Five fasteners hold the palm cover of a prosthetic hand to its back shell and knuckle fairing, and clinics undo them for repairs. From the outer face of its 90° seat, which is 4.48 mm wide at the mouth, each one passes a 2.4 mm hole and meets an M2 threaded insert 3 mm long that starts 4.7 to 5 mm in, with 1.5 mm of free depth behind it. Nothing may stand out of the seat, where a hand grips or a pad lies; four of the seats are at the foot of a well 4.8 mm wide, so the tool has to reach in straight. The load is only clamping and light knocks, and 1,500 are needed a year.

Nothing here calls for a special, so this is a bought ISO 10642 countersunk screw, M2 × 8, cold-headed like all of its kind.

The length follows from the stack. With 5 mm to the insert and 3 mm of thread in it, 8 mm uses the whole insert and ends flush with it. Where the insert starts at 4.7 mm, the end passes it by 0.3 mm, inside the free depth.

The head is 4.48 mm across with a 90° cone, so it lies flush in its seat. It clears a 4.8 mm well by about 0.15 mm all round.

A 1.3 mm hexagon socket, 0.88 mm deep, takes a straight key down the well and doesn't slip sideways as a slot would. The shank is 2 mm, with a tapered end that finds the insert's thread through the loose hole.

The part in CadQuery (millimetres):

```python
"""Shell screw."""

import math
import cadquery as cq

M2_SINK = 4.48
COVER_SCREW_L = 8


def make_countersunk_screw(length, d=2, head=M2_SINK):
    profile = [
        (0, -length),
        (0.4 * d, -length),
        (d / 2, 0.1 * d - length),
        (d / 2, (d - head) / 2),
        (head / 2, 0),
        (0, 0),
    ]
    flats = d - 0.7
    hex_socket = (
        cq.Workplane("XY")
        .polygon(6, flats / math.cos(math.pi / 6))
        .extrude(-0.44 * d)
    )
    return (
        cq.Workplane("XZ")
        .polyline(profile)
        .close()
        .revolve(360, (0, 0), (0, 1))
        .cut(hex_socket)
    )


result = make_countersunk_screw(COVER_SCREW_L)
```
